Closes the rear of a TV cabinet and keeps the case square. Needed: 3,000 a year.

Datum: x from the cabinet's centre line, to the right seen from the front; h from the upper face of the cabinet's bottom; mm.
- The opening is 1,264 wide and 308 high. Bottom, top and both sides have grooves 3.4 wide and 6 deep, all in one plane.
- It goes in from above, before the top is laid on.
- A divider's rear edge, 16 thick and centred at x = -124, touches its front face. Pilots there: h = 78 for a 3.5 mm countersunk screw, and h = 230 for a 4 mm screw that also holds a wall strap's eye against the sheet.
- Players stand between x = -632 and -132. Their leads must leave near the floor of that bay, with plugs up to 50 mm across. A shelf's underside may come down to h = 113.
- The inner face shows in the player bay.

A sheet held on all four edges keeps the case from racking without being thick, so I take 3 mm MDF, bought prefinished with an oak face. It has 0.4 mm of play in the groove's width.

Between the groove floors there is 1,276 x 320. The sheet is 1,275 x 319, so it slides down freely, rests in the bottom groove and still enters the top by 5 mm.

The leads leave through a 60 mm hole in the middle of the player bay, at x = -382. Its centre is at h = 35, so its edge is 5 mm above the floor and it stays below the shelf at every height.

Two screws tie the long sheet to the divider. The lower hole is countersunk from the rear. The upper one is a plain 4.5 mm clearance hole, because the strap's eye lies on it. The router cuts the outline and the holes.

The part in CadQuery (millimetres):

```python
"""Back. Origin: the middle of its rear face, at h = 153.5; x to the left seen from the front, y up, z to the rear."""

import cadquery as cq

WIDTH, HEIGHT = 1300, 500
BOARD = 16
OVERHANG = 2  # of the top, all round
LEG_H = 160
BAY = 500  # clear width of the open bay
BACK_T = 3
GROOVE = 6
PANEL_PLAY = 0.5
BACK_SCREW_Z = 76  # two screws into the divider, from mid height; the upper one holds the wall strap too
CABLE_D = 60
BACK_CABLE = 35
SCREW = (3.5, 14)
LONG_SCREW = (4, 35)
SCREW_CLEAR = 0.5
INNER_X = WIDTH / 2 - OVERHANG - BOARD
FLOOR_Z, ROOF_Z = LEG_H + BOARD, HEIGHT - BOARD
INNER_H, MID_Z = ROOF_Z - FLOOR_Z, (ROOF_Z + FLOOR_Z) / 2
BAY_X, DIVIDER_X = BAY / 2 - INNER_X, BAY + BOARD / 2 - INNER_X


def on_back(x, z):
    """A place in the cabinet, as the back sees it from behind."""
    return -x, z - (MID_Z - PANEL_PLAY)


result = (
    cq.Workplane("XY", origin=(0, 0, -BACK_T))
    .box(
        2 * (INNER_X + GROOVE - PANEL_PLAY),
        INNER_H + 2 * (GROOVE - PANEL_PLAY),
        BACK_T,
        centered=(True, True, False),
    )
    .faces(">Z")
    .workplane(origin=(0, 0, 0))
    .pushPoints([on_back(BAY_X, FLOOR_Z + BACK_CABLE)])
    .hole(CABLE_D)
    .pushPoints([on_back(DIVIDER_X, MID_Z + BACK_SCREW_Z)])
    .hole(LONG_SCREW[0] + SCREW_CLEAR)
    .pushPoints([on_back(DIVIDER_X, MID_Z - BACK_SCREW_Z)])
    .cskHole(SCREW[0] + SCREW_CLEAR, 2 * SCREW[0], 90)
)
```
